An action camera, 59 × 41 × 21 mm and 74 g, is clamped in a metal cradle on a drone's gimbal. We need something soft behind it that takes up the camera's tolerance and stops it from rattling or sliding.

The cradle's floor is 35 mm wide and 41.4 mm high, with a wall along one side and an open end opposite. When the clamp is fully home, the gap between floor and camera is 1 mm. The clamp pulls along a vertical line 16 mm from the side wall, and the camera must not tip about that line. Crews take the camera out often, so the piece has to stay in the cradle. 300 a year.

The gap is 1 mm, so the pad must be thicker than that and soft. I choose self-adhesive foam, 1.5 mm thick. The clamp squeezes it by a third, which leaves some spring for cameras that are slightly thinner or thicker. The adhesive side holds it to the cradle when the camera comes out.

It measures 28 × 34 mm and is centred on the clamp's line, 16 mm from the wall. Its push then meets the clamp's pull, and the camera stays flat. It ends 2 mm from the side wall, 5 mm from the open end and 3.7 mm from top and bottom, so it can spread when squeezed and does not catch the camera's edges.

The shape is a plain rectangle with 1 mm corners, die-cut from sheet.

The model, in OpenSCAD:

```openscad
// Camera pad.

$fn = 96;

CAMERA_PAD = [28, 34, 1.5];
CORNER = 1;

module panel(length, width, corner = 0) {
    offset(r = corner)
        square([length - 2 * corner, width - 2 * corner], center = true);
}

linear_extrude(CAMERA_PAD[2])
    panel(CAMERA_PAD[0], CAMERA_PAD[1], CORNER);
```
